- Rear half of a split clamp at the top of a polished tube, 25.4 mm in diameter. It carries the hook from which a scanning head hangs.
- Datum: the tube's axis, 21 mm below the tube's top; x points toward the hook.
- Front half: pulls on this one with four M5 screws at y ±19.5, z ±13. It needs a gap to close.
- Hook: a 12.7 mm thick plate, its end face at x 27, with M4 threads at z ±5.5. A 6 mm dowel at z −15 and a diamond pin, head 5.45 mm, at z +15 stand 10 mm out of it and keep it plumb.
- A cable grommet in the tube begins at z −23.
- The head may meet 100 N, vertically or sideways, 150 mm from the tube's axis and 370 mm below the datum.
- In plain sight; 40 a year.

The hook has to be fixed from inside the clamp, because its end face is only 12.7 mm wide and has no room for a flange. That makes this a block with counterbores on the tube's side, milled from 6061 aluminium and painted black.

It is 52 mm wide and 42 high, flush with the tube's top and 2 mm clear of the grommet. Its split face stands 0.5 mm off the axis, so the screws grip the tube. Four M5 threads, 14 mm deep, take them. Even at 2 kN a screw, friction holds about 30 N m against the 15 N m of a sideways knock.

Two 8 mm bores end 19 mm from the tube's axis. They sink the M4 heads 2.3 mm behind the tube and leave 8 mm of metal under them. A vertical 100 N at the head puts about 350 N on the more loaded screw. A sideways 100 N is worse: it pries over half the hook's thickness, 12.3 N m / 6.35 mm / 2, or about 970 N a screw. Acting 370 mm lower, it also turns the hook on its end face: 37 N m / 30 mm, or about 1.2 kN on each pin.

The dowel's hole is reamed to 6 mm and the diamond pin's to 5.5 mm.

The model, in build123d:

```python
"""Clamp seat."""

import math
from build123d import *

UP = (0, 0, 1)
FRONT = (-1, 0, 0)
SIDES = (-1, 1)
CLEARANCE = {3: 3.4, 4: 4.5, 5: 5.5, 6: 6.6, 8: 9}
PITCH = {3: 0.5, 4: 0.7, 5: 0.8, 6: 1, 8: 1.25}
TAP_DRILL = {3: 2.5, 4: 3.3, 5: 4.2, 6: 5, 8: 6.8}


def tan(degrees):
    return math.tan(math.radians(degrees))


def four(x, y):
    """The corners of a rectangle about the origin."""
    return [(a * x, b * y) for a in SIDES for b in SIDES]


def at(point, facing=UP, along=None):
    """A place whose z looks along facing, and whose x lies along."""
    return Location(Plane(point, x_dir=along, z_dir=facing))


DIAMOND_STEP = 0.5  # its head takes a smaller hole than its shank, which is thus shut in
ROD_D = 25.4
CLAMP_H = 42
CLAMP_W = 52
CLAMP_SPLIT = 0.5
CLAMP_SEAT = 27
CLAMP_SCREWS = four(19.5, 13)
HANGER_SCREW_Z = 5.5
HANGER_DOWEL_Z = 15
HANGER_DOWEL_D = 6


def turned(profile):
    """A solid of revolution about z through (radius, z) points."""
    with BuildPart() as solid:
        with BuildSketch(Plane.XZ):
            Polygon(*profile, align=None)
        revolve(axis=Axis.Z)
    return solid.part


def sink(places, profile):
    """Cuts a round hole of that (radius, depth) profile into the open part at each place."""
    cutter = turned([(0, 1), (profile[0][0], 1), *[(r, -depth) for r, depth in profile], *([(0, -profile[-1][1])] if profile[-1][0] else [])])
    with Locations(*places):
        add(cutter, mode=Mode.SUBTRACT)


def through(places, diameter, depth, lead_in=0):
    r = diameter / 2
    sink(places, [(r + lead_in, 0), (r, lead_in), (r, depth - lead_in), (r + lead_in, depth)] if lead_in else [(r, 0), (r, depth)])


def tapped(places, size, depth):
    """Blind threads, drilled three pitches deeper."""
    r, drilled = TAP_DRILL[size] / 2, depth + 3 * PITCH[size]
    sink(places, [(size / 2, 0), (size / 2, depth), (r, depth), (r, drilled), (0, drilled + r / tan(59))])


def counterbored(places, size, bore, sunk, depth):
    sink(places, [(bore / 2, 0), (bore / 2, sunk), (CLEARANCE[size] / 2, sunk), (CLEARANCE[size] / 2, depth)])


def clamp_half(depth):
    """Half of the split clamp, on the +x side of the rod."""
    with BuildPart() as half:
        with BuildSketch() as outline:
            with Locations((CLAMP_SPLIT, 0)):
                Rectangle(depth - CLAMP_SPLIT, CLAMP_W, align=(Align.MIN, Align.CENTER))
            fillet(outline.vertices().group_by(Axis.X)[-1], 2)
            Circle(ROD_D / 2, mode=Mode.SUBTRACT)
        extrude(amount=CLAMP_H / 2, both=True)
    return half.part


HANGER_SINK = 19  # from the rod's axis to under the heads of the hanger's screws

with BuildPart() as seat:
    add(clamp_half(CLAMP_SEAT))
    tapped([at((CLAMP_SPLIT, y, z), FRONT) for y, z in CLAMP_SCREWS], 5, 14)
    counterbored([at((0, 0, side * HANGER_SCREW_Z), FRONT) for side in SIDES], 4, 8, HANGER_SINK, CLAMP_SEAT)
    through([at((0, 0, -HANGER_DOWEL_Z), FRONT)], HANGER_DOWEL_D, CLAMP_SEAT)
    through([at((0, 0, HANGER_DOWEL_Z), FRONT)], HANGER_DOWEL_D - DIAMOND_STEP, CLAMP_SEAT)

result = seat.part
```
